The spring balancer of a robot arm pulls on the arm through a rod end, and this pin joins the two, 300 a year. It stands in an aluminium lug with a bore 50 mm wide and 50 mm deep, at whose floor an M12 thread goes on along the axis; from the lug's face, the rod end's ball, 30 mm in bore and 22 mm wide, with 0.6 mm chamfers at its bore, must lie at 15 to 37 mm and be clamped by a 44 mm washer. The pull swings between 11 and 29 kN with every stroke, always across the pin, and the rod end's 73 mm head needs room to tilt a little.

The pull acts at the ball's middle, 11 mm from the journal's root, so 29 kN bends it with 319 N m. A 30 mm journal with a 13.5 mm bore for the screw has a modulus of 2,540 mm³ and sees 125 MPa, over and over. That calls for tempered 42CrMo4 and a 0.6 mm radius at the root, where a sharp corner would start a crack.

In the soft aluminium the pin needs a broad grip, so its foot fills the bore, 49.98 mm across and 50 mm deep. Above the lug it tapers to 36 mm at the ball's shoulder, which backs the ball and leaves the head free to tilt.

It is turned in one setting, foot true to journal. The journal ends at 36.5 mm, half a millimetre short of the ball's face, so the washer clamps the ball and not the pin. One long screw through the bore holds ball and pin together.

The part in build123d (millimetres):

```python
"""Balancer pin. 29 kN bend its journal with 125 MPa; it stays as tempered, and has a radius at the root."""

from build123d import *

LEAD = 1  # lead-in at the journal's end
FIT = 0.04  # taken off a pilot or a shaft; half of it where it locates a motor or a bearing, twice where it slides
CLEAR = {3: 3.4, 4: 4.5, 5: 5.5, 6: 6.6, 8: 9, 10: 11, 12: 13.5, 16: 17.5, 20: 22}
LUG_Z = 274
LUG_SEAT = [(50, 50)]
JOURNAL_ROOT = 0.6
BALANCER_Z = 300
ROD_END_BORE = 30
ROD_END_W = 22


def outline(corners, plane=Plane.XY):
    """A sketch through corners (x, y) or (x, y, radius)."""
    with BuildSketch(plane) as sketch:
        with BuildLine():
            Polyline(*[c[:2] for c in corners], close=True)
        make_face()
        for c in corners:
            if len(c) > 2:
                fillet(sketch.vertices().sort_by_distance((c[0], c[1], 0))[0], c[2])
    return sketch.sketch


def half_section(corners, place=Location()):
    """The half section (r, z) of a round shape about the z axis of place."""
    return outline(corners, Plane(place * Plane.XZ.location))


def broken(corners, size=0.5):
    """A half section (r, z), counter-clockwise, with its outside corners chamfered; (r, z, c) has a chamfer of its own."""
    out = []
    for a, b, c in zip(corners[-1:] + corners[:-1], corners, corners[1:] + corners[:1]):
        back, on, cut = Vector(a[0] - b[0], a[1] - b[1]).normalized(), Vector(c[0] - b[0], c[1] - b[1]).normalized(), b[2] if len(b) > 2 else size
        if b[0] > 0 and cut and back.cross(on).Z < -0.9:
            out += [(b[0] + cut * way.X, b[1] + cut * way.Y) for way in (back, on)]
        else:
            out.append(b[:2])
    return out


BELOW = (Align.CENTER, Align.CENTER, Align.MAX)


def on(place, points):
    return [place * Pos(*p) for p in points]


def holes(place, points, d, depth):
    with Locations(*on(place, points)):
        Cylinder(d / 2, depth, align=BELOW, mode=Mode.SUBTRACT)


def turned(corners, *drilled):
    """drilled: (place, points, diameter, depth)."""
    with BuildPart() as piece:
        revolve(half_section(corners), Axis.Z)
        for hole in drilled:
            holes(*hole)
    return piece.part


BALL_SHOULDER = BALANCER_Z - ROD_END_W / 2 - LUG_Z


def journal_end(bore, d, z):
    """The end of a journal that a ring slides onto, with its lead-in."""
    return [((d - FIT / 2) / 2, z - LEAD), ((d - FIT / 2) / 2 - LEAD, z), (bore / 2, z)]


bore, foot, spigot = CLEAR[12], -LUG_SEAT[0][1], (LUG_SEAT[0][0] - FIT / 2) / 2
end = journal_end(bore, ROD_END_BORE, BALL_SHOULDER + ROD_END_W - 0.5)
root = (end[0][0], BALL_SHOULDER)
corners = broken([(bore / 2, foot), (spigot, foot), (spigot, 3), (ROD_END_BORE / 2 + 3, BALL_SHOULDER), root, *end])

result = turned([(*c, JOURNAL_ROOT) if c == root else c for c in corners])
```
